- One of four landing legs of a 22 kg drone, splayed 22° from upright.
- Distances run up the leg's axis from the skid's axis.
- Skid joint: 20.15 mm bore, floor at 12 mm, mouth at 37 mm. M3 cross bolts at 19.5 and 30.5 mm, lying in the plane of the splay.
- Battery-box clamp: 20.15 mm bore from 401 to 427 mm, M3 cross bolt at 412 mm, fore and aft.
- Top socket: 20.15 mm bore from 527.5 mm, floor at 561.5 mm, M3 cross bolt at 540.5 mm, fore and aft.
- Worst landing: twice the weight on two legs, so 216 N upward at the skid.
- Light weight matters. The shop has no carbon-fibre laminate.
- 800 a year, used wet.

The leg bends most at the lower edge of the box clamp. The skid lies 401 x sin 22° = 150 mm to the side of it, so 216 N gives 32 N·m.

A phenolic laminate tube would be light, wouldn't corrode, and would only need sawing and drilling. With 20 mm outside and a 16 mm bore, its section modulus is 464 mm³ and the stress 70 MPa. I count on roughly 100 from dry laminate. Wet, it soaks up water and can lose a fifth to a third of its strength, which leaves 67 to 80 MPa against the 70. That is too weak for this leg.

So I take 6061-T6 aluminium tube, 20 mm outside with an 18 mm bore. The section modulus is 270 mm³ and the stress 120 MPa, half the yield strength of 240, and the tube weighs 88 g where the laminate would weigh 84 g. Aluminium gives less than laminate on landing, so a drop test has to confirm the load.

The tube is bought drawn to within 0.1 mm, and is anodised after sawing and drilling, so that the ends and holes are coated too. A coat of 10 µm adds about 0.01 mm to the diameter, so the tube always enters the 20.15 mm seats.

The tube is 549.5 mm long and fills the space between the two floors. Its four cross holes are 3.1 mm. The upper two run fore and aft, so they pierce the walls on the neutral axis and cost little strength. The lower two lie in the bending plane, but sit near the skid where the moment is small.

The model, in FreeCAD:

```python
"""Strut. It is drawn lying down: x runs up the leg from the skid's axis, y lies in the plane of the splay, and z runs fore and aft."""

import math
import FreeCAD as App
import Part
from FreeCAD import Vector


def cos(degrees):
    return math.cos(math.radians(degrees))


DOWN = Vector(0, 0, -1)
DECK_Z = 547
SPLAY = 22
FOAM_D = 38
STRUT_D = 20
STRUT_BORE = 18  # aluminium 6061-T6, anodised after drilling: laminate would weaken in the wet
SKID_Z = FOAM_D / 2
CLAMP_Z = 403
SOCKET_S, CLAMP_S = (DECK_Z - SKID_Z) / cos(SPLAY), (CLAMP_Z - SKID_Z) / cos(SPLAY)
SOCKET_FLOOR = -8
SOCKET_BOLT = -29
CLAMP_BOLT = -2
TEE_FLOOR = 12
TEE_BOLTS = (19.5, 30.5)


def cross_hole(x, along):
    """A plain hole through both walls of the strut, run out 1 mm past each side."""
    depth = STRUT_D + 2
    return Part.makeCylinder(3.1 / 2, depth, Vector(x, 0, 0) - along * (depth / 2), along)


STRUT_ENDS = (TEE_FLOOR, SOCKET_S + SOCKET_FLOOR)
STRUT_HOLES = [cross_hole(x, Vector(0, -1, 0)) for x in TEE_BOLTS]
STRUT_HOLES += [cross_hole(x, DOWN) for x in (CLAMP_S + CLAMP_BOLT, SOCKET_S + SOCKET_BOLT)]

start = Vector(STRUT_ENDS[0], 0, 0)
length = STRUT_ENDS[1] - STRUT_ENDS[0]
tube = Part.makeCylinder(STRUT_D / 2, length, start, Vector(1, 0, 0))
tube = tube.cut(Part.makeCylinder(STRUT_BORE / 2, length, start, Vector(1, 0, 0)))
for hole in STRUT_HOLES:
    tube = tube.cut(hole)

result = tube
Part.show(result)
```
